- Rotating cover of a drone's outrunner motor. It carries the magnet ring and the propeller.
- Datum: the motor's mounting face, on its axis; z toward the propeller.
- Shaft: 12.01 mm, pressed in, with a 14 mm head that lies on the propeller's seat at z 29 and centres the propeller.
- The upper bearing's inner ring, 14.9 mm across, has its top at z 20. Fixed parts round it, 26 mm across, also reach z 20.
- Magnet ring: bore 92.6 mm, outside 95 mm, top at z 24, glued on. The air gap to the stator is only 0.4 mm.
- The windings reach z 20.5, out to 84 mm diameter.
- Propeller: four M3 screws on a 23 mm circle.
- Load: 3.2 N m and 75 N of thrust at 3,600 rpm. Half the motors hang upside down in rain.
- 800 a year, eight on each aircraft.

With a 0.4 mm air gap, the magnet ring must run true to the shaft. I turn the bell from 6061 and finish its 11.98 mm bore and 92.54 mm spigot in one chucking. The bore is a press fit; the spigot leaves 0.03 mm all round for glue.

A land 14.6 mm across reaches down to z 20 and touches only the bearing's inner ring. The hub round it stops at z 22, 2 mm clear of the fixed parts.

Torque goes from the ring through the crown to the propeller's screws, and thrust goes through the hub. The crown itself can therefore be thin. A pocket up to z 25.2 leaves about 1 mm of metal at the rim and 2 mm near the hub, and clears the windings by 4.7 mm. The hub keeps 7 mm for the M3 threads.

Hung upside down, the pocket would hold rain. Twelve 8 mm holes on an 80 mm circle, near its rim, drain it and let cooling air through.

The part in CadQuery (millimetres):

```python
"""Motor bell."""

import math
import cadquery as cq

MOTOR_D = 95
BASE_H = 20
BELL_DRAIN = 8
BELL_DRAIN_PCD = 80
BELL_DRAINS = 12
RING_BORE = 92.6
RING_TOP = 24
BELL_BORE, BELL_LAND_D, BELL_HUB_D, BELL_Z, BELL_POCKET_D, BELL_POCKET_TOP = 11.98, 14.6, 30, 22, 89, 25.2
BELL_SPIGOT_D = RING_BORE - 0.06
BELL_CROWN = [(MOTOR_D / 2, 24.8), (44, 26.5), (18, 27.2)]  # radius, height
PROP_SEAT_D = 32
PROP_SEAT_Z = 29
PROP_PCD = 23


def bolt_circle(diameter, start=45):
    return [(diameter / 2 * math.cos(math.radians(start + 90 * k)), diameter / 2 * math.sin(math.radians(start + 90 * k))) for k in range(4)]


bore, spigot = BELL_BORE / 2, BELL_SPIGOT_D / 2
bell = (
    cq.Workplane("XZ")
    .polyline([(bore, BASE_H), (BELL_LAND_D / 2, BASE_H), (BELL_LAND_D / 2, BELL_Z), (BELL_HUB_D / 2, BELL_Z), (BELL_HUB_D / 2, BELL_POCKET_TOP),
               (BELL_POCKET_D / 2, BELL_POCKET_TOP), (BELL_POCKET_D / 2, BASE_H), (spigot - 0.3, BASE_H), (spigot, BASE_H + 0.3), (spigot, RING_TOP),
               (MOTOR_D / 2, RING_TOP), *BELL_CROWN, (PROP_SEAT_D / 2, PROP_SEAT_Z), (bore + 0.3, PROP_SEAT_Z), (bore, PROP_SEAT_Z - 0.3)])
    .close()
    .revolve(360, (0, 0), (0, 1))
    .copyWorkplane(cq.Workplane("XY", origin=(0, 0, PROP_SEAT_Z)))
    .pushPoints(bolt_circle(PROP_PCD))
    .hole(3)  # M3
    .copyWorkplane(cq.Workplane("XY", origin=(0, 0, PROP_SEAT_Z)))
    .polarArray(BELL_DRAIN_PCD / 2, 0, 360, BELL_DRAINS)
    .hole(BELL_DRAIN)
)

result = bell
```
